Between a robot's wrist and its vacuum gripper hangs a slender stem. This part is its middle. Measure downward from the wrist's mounting face.

At the top it enters a cone-shaped aluminium socket, bored 35.2 mm from 30 to 70 mm. At the bottom it goes over a foot's plug of 28.7 mm, which begins at 164 and widens from 196 on to 33 mm at its root; there, at 204, it meets a collar of 35 mm. Socket and plug are drilled for 5 mm cross pins: at 38 mm through one side, and at 184 mm right across, both entering on the same side of the stem. A 4 mm rib, welded to the socket a quarter turn from there, runs on down the tube's side to 104 mm and is glued to it. Each pick swings the load; the controller limits the sideways force to 350 N, either way, at 520 mm. That happens a few million times a year. Keep it light. 100 a year.

Fatigue decides this one, which is why the joints are bonded: a weld would soften and notch the aluminium just where it bends. The worst plain section is at the socket's mouth, where the rib does nothing for a force across it: 350 N x 450 mm = 157.5 N m. A 40 x 5 tube has a modulus of 4,295 mm³, so it sees 37 MPa. Smooth 6061-T6 bears about 95 MPa over very many reversals; that margin is wide, but it says nothing of the glue or of the rib's end, so the bonded joint is to be fatigue tested, with its rib.

The tube is 174 mm long, from drawn stock. Both ends are faced, and the lower bore opens from 30 to 38.3 mm over its last 8 mm to follow the plug's root. The wall thins there, but the plug inside thickens as much and takes over the bending.

The pin holes lie within the bonds, away from that worst section. They are 5.5 mm for a 5 mm pin, so the glue carries the daily load and the pin catches the stem only if a bond lets go.

The lower holes set the tube's size. At 184 mm the tube and the plug, which is bored 24 mm, share 350 N x 336 mm = 117.6 N m. That would put 37 MPa on a 35 x 3 tube, and the edge of a hole sees about three times as much: 110 MPa, over the 95 that the metal bears. At 40 x 5 mm the tube sees 22 MPa there, and the edge about 65. It weighs 0.25 kg, against 0.14 for the thinner one.

This tube doesn't fit the socket and foot of the brief, so their designers are asked for a socket bored 40.2 mm with as much metal round it as now, a plug of 29.7 mm, a collar of 40 mm and a lower pin 40 mm long; the rib moves out 2.5 mm. The plug's root grows too, from 33 to 38 mm. At the collar it bears 350 N x 316 mm = 110.6 N m alone: 44 MPa at 33 mm, in the corner of a 3.5 mm step, but 24 MPa at 38 mm.

The part in CadQuery (millimetres):

```python
"""Stem tube. z = 0 is its top end, 30 mm below the wrist's mounting face, and z runs down the stem."""

import cadquery as cq

STEM_L, STEM_D, STEM_CONE_L = 216, 40, 70
STEM_WALL, STEM_LAP, STEM_COLLAR = 5, 40, 4  # the tube is bonded so far into the cone and on to the foot's plug, and ends on the foot's collar
STEM_ROOT = 38
STEM_TAPER = 8
STEM_PLUG_PLAY = 0.3
STEM_PIN = 5
CONE_PIN_IN = 8
STEM_FOOT_T = 8
CLEAR = {3: 3.4, 4: 4.5, 5: 5.5, 6: 6.6, 8: 9, 12: 13.5}

STEM_BORE = STEM_D - 2 * STEM_WALL
STEM_TUBE_Z = STEM_CONE_L - STEM_LAP
STEM_TUBE_L = STEM_L - STEM_TUBE_Z - STEM_COLLAR - STEM_FOOT_T
STEM_TUBE_PROFILE = [
    (STEM_BORE / 2, 0),
    (STEM_D / 2 - 0.5, 0),
    (STEM_D / 2, 0.5),
    (STEM_D / 2, STEM_TUBE_L),
    ((STEM_ROOT + STEM_PLUG_PLAY) / 2, STEM_TUBE_L),
    (STEM_BORE / 2, STEM_TUBE_L - STEM_TAPER),
]

tube = cq.Workplane("XZ").polyline(STEM_TUBE_PROFILE).close().revolve(360, (0, 0), (0, 1))

# Both pins enter on the -Y side.
cone_hole = cq.Workplane("XZ").moveTo(0, CONE_PIN_IN).circle(CLEAR[STEM_PIN] / 2).extrude(STEM_D)
foot_hole = cq.Workplane("XZ").moveTo(0, STEM_TUBE_L - STEM_LAP / 2).circle(CLEAR[STEM_PIN] / 2).extrude(STEM_D, both=True)

result = tube.cut(cone_hole).cut(foot_hole)
```
